Job: the mould and outer insulation for a small mains transformer, which is set in it upside down, potted in liquid resin, and then glued to a circuit board by the cup's rim. Datum: centre of the mouth, which rests on the board at z 0; sizes in mm.
- Laminated core: 38.4 x 32, from z 6.8 to 17.8. It must sit centred, with resin all round.
- Coil former: two end flanges and a partition, 25.2 wide, topmost edges at z 23.8. They set the transformer's height in the cup.
- Resin fills to 0.8 from the mouth; no leaks, no trapped air.
- Room in the case: 44 x 44, height 25.5.
- The transformer can reach the 115 °C at which its thermal fuse opens; flame-retardant.
- 10,000 a year.

A one-piece cup can't leak, and at this volume it is injection moulded. PBT with 30 % glass keeps its shape at 115 °C and comes in a V0 grade.

The walls are 1 mm with 0.5° of draft inside and out, so they stay even. The outside is 42 x 35.6 and 24.8 high. The inside ends at z 23.8, where the former's flanges stand on the closed end and set the height.

The cavity is 40 x 33.6 at the mouth, which leaves 0.6 to 0.8 round the core for resin. Eight ribs, 1.1 wide, centre the core: two on each wall, in line with its legs and yokes. They run from the closed end to z 12.3, so they guide only the half of the core nearest that end, and the mouth stays open for wires and resin. Draft closes their clearance to about 0.1 mm a side at the core's deep face. The ribs rise from the closed end, so the cup leaves a plain two-part mould.

The part in build123d (millimetres):

```python
"""Transformer cup."""

from build123d import *

ROOT_R = 0.5
DRAFT = 1
PIN_DRAFT = 0.5
CUP_T = 1
RIB_T = 1.1
RESIN_SUNK = 0.8
SUPPLY_CUP = (42, 35.6)
LEG = 6.4
CORE_W, CORE_D = 6 * LEG, 5 * LEG
FLANGE_H = 23
CORE_Z = RESIN_SUNK + FLANGE_H / 2
ROOF_Z = RESIN_SUNK + FLANGE_H


def row(x, y, pitch, count):
    return [(x + (k - (count - 1) / 2) * pitch, y) for k in range(count)]


def drafted(plan, z0, z1, angle, mode=Mode.ADD, ease=0):
    """Extrudes a plan from z0 to z1 in the open part; its sides lean in by the angle, and its far edges are rounded by ease."""
    plane = Plane((0, 0, z0), z_dir=(0, 0, z1 - z0))
    for solid in extrude(Pos(0, 0, z0) * plan, abs(z1 - z0), dir=plane.z_dir, mode=Mode.PRIVATE).solids():
        if angle:
            solid = solid.draft(solid.faces().filter_by(Plane.XY, reverse=True), plane, angle)
        if ease:
            solid = solid.fillet(ease, solid.faces().sort_by(Axis(plane.origin, plane.z_dir))[-1].edges())
        add(solid, mode=mode)


def block(w, d, z0, z1, at=((0, 0),), r=0, draft=DRAFT, mode=Mode.ADD, ease=0):
    """Rectangular pads or pockets, w x d at z0."""
    with BuildSketch() as plan:
        with Locations(*at):
            RectangleRounded(w, d, r) if r else Rectangle(w, d)
    drafted(plan.sketch, z0, z1, draft, mode, ease)


def cut_rib_lines(z0, z1, draft):
    """Cuts bars along the core's outer legs and yokes, from wall to wall of the cup."""
    block(RIB_T, SUPPLY_CUP[1], z0, z1, row(0, 0, CORE_W - LEG, 2), draft=draft, mode=Mode.SUBTRACT)
    block(SUPPLY_CUP[0], RIB_T, z0, z1, [(0, side * (CORE_D - LEG) / 2) for side in (-1, 1)], draft=draft, mode=Mode.SUBTRACT)


def supply_room():
    """The inside of the cup, in which eight ribs centre the core."""
    with BuildPart() as room:
        block(SUPPLY_CUP[0] - 2 * CUP_T, SUPPLY_CUP[1] - 2 * CUP_T, 0, ROOF_Z, r=1, draft=PIN_DRAFT, ease=ROOT_R)
        cut_rib_lines(ROOF_Z, CORE_Z, PIN_DRAFT)
        block(CORE_W + 0.5, CORE_D + 0.5, 0, ROOF_Z, r=1, draft=PIN_DRAFT)
    return room.part


with BuildPart() as cup:
    block(*SUPPLY_CUP, 0, ROOF_Z + CUP_T, r=2, draft=PIN_DRAFT, ease=1)
    add(supply_room(), mode=Mode.SUBTRACT)

result = cup.part
```
